Body of a slide-in server power supply. Datum, in mm: x from the centre line, y from the inner end, z from the underside.
- Case 86.4 wide, 38.5 high over the cover; nothing proud outside.
- Cover 0.8 thick: M3 screws at x −38.3, y 6.5, 106, 183; right edge folded outside the wall to z 31, with hooks at y 18, 66, 178 that slide 4.
- Board posts: (±30.5, 4.3), (−9.5, 88), (−30.5, 126), (36, 76), (36, 155); M3 earth stud: (−8.3, 179).
- Fan 40 square, centred x 18, z 20.1, from y 165.5 outward; it is put in 1.7 further inward, from y 163.8, then slides out to its place.
- Catch on the left wall: 3.2 rivets at (y, z) 129.5, 17.55 and 143.7, 20.95, loaded with 100 N; 0.8 teeth pass at z 12.25 and 26.25, y 175.3 to 184.5.
- End panel: rivets at right wall (189, 9), (189, 21) and floor (−23.3, 179.5); left-wall tenons 2.5 high at (186.5, 6.45), (186.5, 32.05).
- 300,000 a year.

Floor and both walls are one folded piece of 1 mm galvanised steel. At this volume a progressive die makes it complete, and the coil needs no finish.

The fan is taller than the case, so the floor is cut away 41.2 mm wide from y 163.5. On the left the wall folds inward into a flange. Its three drawn collars give the cover screws 2.1 mm of thread, about four turns, where the bare sheet would give two. On the right the wall steps in by 0.85 mm, so the cover's 0.8 mm edge lies flush. Each hook slot is open at the top for entry, then closed where the hook slides.

Rivet holes are countersunk from outside, which keeps the case smooth. That leaves a 0.4 mm land: 50 N / (3.2 x 0.4) = 39 MPa, low for this steel. The slots for the teeth have 0.3 mm of play above and below.

The part in FreeCAD (millimetres):

```python
"""Base."""

import math

import FreeCAD as App
import Part
from FreeCAD import Vector

W, H, L = 86.4, 38.5, 190.5
T, COVER_T, BEND_R = 1, 0.8, 0.8
SIDE, DECK, MID = W / 2, H - COVER_T, H / 2  # outside of a wall, underside of the cover, half height
CORNER = BEND_R + T
FRONT = 0.9  # floor and walls begin here, behind the cover's folded-down inner end
INLET_END = 187
FAN_END = 195.5
STEP_X = -10.5
WALL_RIVETS, FLOOR_RIVET = [(189, 9), (189, 21)], (-23.3, 179.5)
FLANGE_X, FLANGE_GAP = -34.5, (142, 165)
WALL_NOTCH = (FRONT, 2.9, 22.4, 28.8)
SKIRT_Z, JOGGLE = 31, 0.85
HOOK_YS = (18, 66, 178)
HOOK_Z = 33.4
HOOK_W = 3.5
HOOK_SLIDE = 4
TENON, TENON_ZS, TENON_PLAY = 2.5, (MID - 12.8, MID + 12.8), 0.2
COVER_SCREWS = [(-38.3, 6.5), (-38.3, 106), (-38.3, 183), (-7, 190.3)]
COLLAR_H = 1.1
FAN = 40
FAN_DEPTH = 28
FAN_X = 18
ISOLATOR_T = 1
FAN_BAY = FAN / 2 + 0.6
FAN_BACK = FAN_END - T - ISOLATOR_T
FAN_FRONT = FAN_BACK - FAN_DEPTH
FAN_SLIDE = 1.7
EARTH = (-8.3, 179)
LATCH_T = 0.8
RIVETS, RIVET_HOLE, RIVET_CSK = [(129.5, MID - 1.7), (143.7, MID + 1.7)], 3.2, 4.4
PRONG_Y = (175.3, 184.5)
PRONG_PITCH = 14
BOARD_SCREWS, EARTH_SCREW = [(-30.5, 4.3), (30.5, 4.3), (-9.5, 88)], (-30.5, 126)
SINK_SCREWS = [(36, 76), (36, 155)]
STANDOFFS = [*BOARD_SCREWS, EARTH_SCREW, *SINK_SCREWS]


def block(x0, x1, y0, y1, z0, z1):
    return Part.makeBox(x1 - x0, y1 - y0, z1 - z0, Vector(x0, y0, z0))


def left_wall(y0, y1, z0, z1):
    """A block as thick as the left wall, in its place."""
    return block(-SIDE, -SIDE + T, y0, y1, z0, z1)


def round_bends(body, radius, points):
    """Fillet the lengthwise edges that pass through the given x-z points."""
    y = (FRONT + FAN_END) / 2
    edges = [
        min(body.Edges, key=lambda edge: edge.CenterOfMass.distanceToPoint(Vector(x, y, z)))
        for x, z in points
    ]
    return body.makeFillet(radius, edges)


def rivet_hole(point, direction):
    """A hole through the sheet with a 90 degree countersink at the given point."""
    hole = Part.makeCylinder(RIVET_HOLE / 2, T, point, direction)
    csk_depth = (RIVET_CSK - RIVET_HOLE) / 2
    return hole.fuse(Part.makeCone(RIVET_CSK / 2, RIVET_HOLE / 2, csk_depth, point, direction))


inner = SIDE - T

# floor and walls: a flange on the left, a joggle behind the cover's skirt on the right
shift = T / 2 * math.tan(math.atan2(JOGGLE, 3) / 2)  # keeps the sheet T thick through the joggle
outside = [
    (FLANGE_X, DECK),
    (-SIDE, DECK),
    (-SIDE, 0),
    (SIDE, 0),
    (SIDE, SKIRT_Z - 3.5 + shift),
    (SIDE - JOGGLE, SKIRT_Z - 0.5 + shift),
    (SIDE - JOGGLE, DECK - 0.6),
]
inside = [
    (FLANGE_X, DECK - T),
    (-inner, DECK - T),
    (-inner, T),
    (inner, T),
    (inner, SKIRT_Z - 3.5 - shift),
    (inner - JOGGLE, SKIRT_Z - 0.5 - shift),
    (inner - JOGGLE, DECK - 0.6),
]
profile = [Vector(x, FRONT, z) for x, z in outside + inside[::-1]]
base = Part.Face(Part.makePolygon(profile + profile[:1])).extrude(Vector(0, FAN_END - FRONT, 0))
base = round_bends(base, BEND_R, [*inside[1:5], outside[5]])
base = round_bends(base, BEND_R + T, [*outside[1:5], inside[5]])

for cutout in (
    block(-SIDE, STEP_X, L - 1.5, FAN_END, 0, CORNER),
    block(FAN_X - FAN_BAY, FAN_X + FAN_BAY, FAN_FRONT - FAN_SLIDE - 0.3, FAN_END, 0, T),
    block(-SIDE, FLANGE_X, L, FAN_END, 0, H),
    block(-SIDE, FLANGE_X, L - 1.5, L, 0, 3),
):
    base = base.cut(cutout)
for y0, y1 in ((0, 2), FLANGE_GAP, (INLET_END, L)):
    base = base.cut(block(-SIDE, FLANGE_X, y0, y1, DECK - CORNER - 0.5, H))
base = base.fuse(left_wall(FLANGE_GAP[0] + T, FLANGE_GAP[1] - T, MID, DECK))
base = base.fuse(left_wall(INLET_END + T, L, MID, H))
base = base.removeSplitter()

# openings in the walls
base = base.cut(left_wall(*WALL_NOTCH))
for z in (MID - PRONG_PITCH / 2, MID + PRONG_PITCH / 2):
    base = base.cut(
        left_wall(PRONG_Y[0] - 0.3, PRONG_Y[1] + 0.4, z - LATCH_T / 2 - 0.3, z + LATCH_T / 2 + 0.3)
    )
for z in TENON_ZS:
    base = base.cut(
        left_wall(
            INLET_END - T - TENON_PLAY,
            INLET_END + TENON_PLAY,
            z - TENON / 2 - 0.3,
            z + TENON / 2 + 0.3,
        )
    )
for y, z in RIVETS:
    base = base.cut(rivet_hole(Vector(-SIDE, y, z), Vector(1, 0, 0)))
for y, z in WALL_RIVETS:
    base = base.cut(rivet_hole(Vector(SIDE, y, z), Vector(-1, 0, 0)))
base = base.cut(rivet_hole(Vector(*FLOOR_RIVET, 0), Vector(0, 0, 1)))
for y in HOOK_YS:  # hook slots
    entry = y - HOOK_SLIDE - HOOK_W - 0.3
    x0, x1 = inner - JOGGLE, SIDE - JOGGLE
    base = base.cut(block(x0, x1, entry, y + 0.3, HOOK_Z - 0.5, HOOK_Z + 1))
    base = base.cut(block(x0, x1, entry, y - HOOK_SLIDE + 0.3, HOOK_Z, H))

# tapped collars for the cover, holes for standoffs and earth stud
for x, y in COVER_SCREWS[:3]:
    foot = Vector(x, y, DECK - T - COLLAR_H)
    base = base.fuse(Part.makeCylinder((3 + T) / 2, COLLAR_H, foot))
    base = base.cut(Part.makeCylinder(1.5, COLLAR_H + T, foot))
for x, y in STANDOFFS:
    base = base.cut(Part.makeCylinder(2.1, T, Vector(x, y, 0)))
base = base.cut(Part.makeCylinder(1.5, T, Vector(*EARTH, 0)))

result = base.removeSplitter()
Part.show(result)
```
